This rod links a crank at the robot's shoulder to the tail of its forearm, and pushes and pulls with up to 33 kN.

X runs from the lower pin to the upper, 850 mm away; Y is square to it in the plane of motion. Heights count from the pin bosses' faces. Each end takes a sealed roller bearing, 35 x 62 x 36 mm, at heights 8 to 44. A 92 mm cap on four M5 screws (76 mm circle) closes each from above. A 52 mm spacer turns under each bearing. Between the ends other parts move below height 5, and everywhere above 52.

With the end buffers crushed, three round parts come into the rod's layer:

| Centre X, Y | Radius |
|---|---|
| 287, +88 | 80 |
| 558, +68 | 31 |
| 718, +62 | 47 |

The crank's heel, a post that reaches up to height 47, comes in too: its nearest edge then stands at X = 53, Y = +51.

It hangs in the open, in coolant mist. Build 300 a year.

A straight bar as wide as its eyes, 47 mm to each side, would hit all three round parts. So the rod bows away from them, to Y = −122 at X = 330, and narrows to 76 mm at X = 720. It clears each by a few millimetres with the buffers crushed. The crank's heel then stands at X = 53, Y = +51. An edge at Y = +49 would clear it by less than 2 mm, which the tolerances of two raw castings can use up. So the rod's edge lies at +37 there, 14 mm clear of the heel. That is more than the castings need, but the rod is still 111 mm wide at X = 90, against 76 mm at its waist.

A curved shape at 300 a year suits sand casting, in A356 heat treated to T6 and painted. The body is 34 mm thick, with a 7 mm channel in its outer side to save weight.

The bow turns the pull into bending. At the waist the metal's middle lies 28 mm off the line of the pins: 33,000 / 2,300 + 33,000 × 28 / 29,000 = 46 MPa, a modest stress for this alloy.

Both eyes are bored in one set-up, so the bearings stand parallel. Each eye is 42 mm wide and keeps a 4 mm lip under the bearing, with a 54 mm opening for the spacer.

CAD program (CadQuery, mm):

```python
"""Drive rod. The pin bosses' faces lie at Z = 86, so a height in the brief is Z - 86."""

import math
import cadquery as cq

LINK = 850
DRAFT = 2
LEAD_IN = 0.5
DRILL_POINT = 140
RUN_OUT = 3
PIN_FACE = 86  # the pin bosses' faces on crank and forearm tail
DRIVE_BEARING = (35, 62, 36)  # NNF 5007, 98 kN static against the drive rod's 33 kN at most
BEARING_PRESS = 0.035  # the middle of P7, off the seats of outer rings; the sealed bearings have C3 clearance for it
EYE_R = 46
EYE_GAP = 4
EYE_LIP = 4
EYE_WIDTH = 42
SPACER_WAY = 54
SCREW, SCREW_PITCH, SCREW_DRILL, SCREW_DEPTH = 5, 0.8, 4.2, 12


def polar(r, angle, about=(0, 0)):
    return (about[0] + r * math.cos(math.radians(angle)), about[1] + r * math.sin(math.radians(angle)))


def ring(d, count, first=0, about=(0, 0)):
    return [polar(d / 2, first + 360 * k / count, about) for k in range(count)]


def spun(profile):
    """The solid that an outline of (radius, z) sweeps about Z."""
    return cq.Workplane("XZ").polyline(profile).close().revolve(360, (0, 0, 0), (0, 1, 0))


def drill_tip(d):
    return d / 2 / math.tan(math.radians(DRILL_POINT / 2))


def section(x, y0, y1, z0, z1, r, mid):
    """The outline across X: widest at mid, with draft above and below, and corners r."""
    up, down = (math.tan(math.radians(DRAFT)) * h for h in (z1 - mid, mid - z0))
    points = [(y0, mid), (y0 + down, z0), (y1 - down, z0), (y1, mid), (y1 - up, z1), (y0 + up, z1)]
    wire = cq.Wire.makePolygon([cq.Vector(x, y, z) for y, z in points], close=True)
    return wire.fillet2D(r, [v for v in wire.Vertices() if abs(v.Z - mid) > 1])


def even(rows, count):
    """Rows at even steps, on curves that pass through the given ones and never overshoot them."""
    steps = [math.hypot(b[0] - a[0], max(abs(v - u) for u, v in zip(a[1:5], b[1:5]))) for a, b in zip(rows, rows[1:])]
    rates = [[(v - u) / h for u, v in zip(a, b)] for a, b, h in zip(rows, rows[1:], steps)]
    slopes = [rates[0], *([2 * p * q / (p + q) if p * q > 0 else 0 for p, q in zip(a, b)] for a, b in zip(rates, rates[1:])), rates[-1]]
    out = []
    for i in range(count):
        s, k = i * sum(steps) / (count - 1), 0
        while k < len(steps) - 1 and s > steps[k]:
            s, k = s - steps[k], k + 1
        t, h = s / steps[k], steps[k]
        out.append([(1 + 2 * t) * (1 - t) ** 2 * a + t * (1 - t) ** 2 * h * p + t * t * (3 - 2 * t) * b + t * t * (t - 1) * h * q for a, b, p, q in zip(rows[k], rows[k + 1], slopes[k], slopes[k + 1])])
    return out


def body(rows, mid, count=18):
    """A smooth solid along X through rows (x, y0, y1, z0, z1, r)."""
    return cq.Workplane(obj=cq.Solid.makeLoft([section(*r, mid) for r in even(rows, count)]))


ROD_FACE = PIN_FACE + EYE_GAP
ROD_TOP = ROD_FACE + EYE_WIDTH
CAP_CIRCLE = 76
PARTING = 109
FLUTE = 7  # depth of the channel in its outer side
# Near its lower eye the rod stands 14 mm clear of the crank's heel with the buffers crushed
DRIVE_ROD_ROWS = [(s, y0, y1, 92, 126, 9) for s, y0, y1 in ((0, -42, 42), (90, -78, 33), (217, -112, 13), (330, -122, 0), (465, -114, 16), (590, -94, 35), (720, -66, 10), (LINK, -40, 39))]

flute_rows = [(s, y0 + 20, y1 - 20, z1 - FLUTE, PARTING + 80, 6) for s, y0, y1, _, z1, _ in DRIVE_ROD_ROWS[1:-1]]
rod = body(DRIVE_ROD_ROWS, PARTING).cut(body(flute_rows, PARTING + 60))

# A round eye that is widest at the parting, with draft to both faces
eye_r = EYE_R + 1
slope = math.tan(math.radians(DRAFT))
eye = spun([
    (0, ROD_FACE),
    (eye_r - slope * (PARTING - ROD_FACE), ROD_FACE),
    (eye_r, PARTING),
    (eye_r - slope * (ROD_TOP - PARTING), ROD_TOP),
    (0, ROD_TOP),
])

# Spacer way and bearing seat with its lead-in
seat_r = (DRIVE_BEARING[1] - BEARING_PRESS) / 2
bore = spun([
    (0, ROD_FACE - 1),
    (SPACER_WAY / 2, ROD_FACE - 1),
    (SPACER_WAY / 2, ROD_FACE + EYE_LIP),
    (seat_r, ROD_FACE + EYE_LIP),
    (seat_r, ROD_TOP - LEAD_IN),
    (seat_r + LEAD_IN, ROD_TOP),
    (0, ROD_TOP),
])

# Tapped hole of a cap screw, with its face at z = 0
drill_depth = SCREW_DEPTH + RUN_OUT * SCREW_PITCH
cap_screw = spun([
    (0, -drill_depth - drill_tip(SCREW_DRILL)),
    (SCREW_DRILL / 2, -drill_depth),
    (SCREW_DRILL / 2, -SCREW_DEPTH),
    (SCREW / 2, -SCREW_DEPTH),
    (SCREW / 2, 0),
    (0, 0),
])

for s in (0, LINK):
    rod = rod.union(eye.translate((s, 0, 0)))

for s in (0, LINK):
    rod = rod.cut(bore.translate((s, 0, 0)))
    for x, y in ring(CAP_CIRCLE, 4, 45, (s, 0)):
        rod = rod.cut(cap_screw.translate((x, y, ROD_TOP)))

result = rod
```
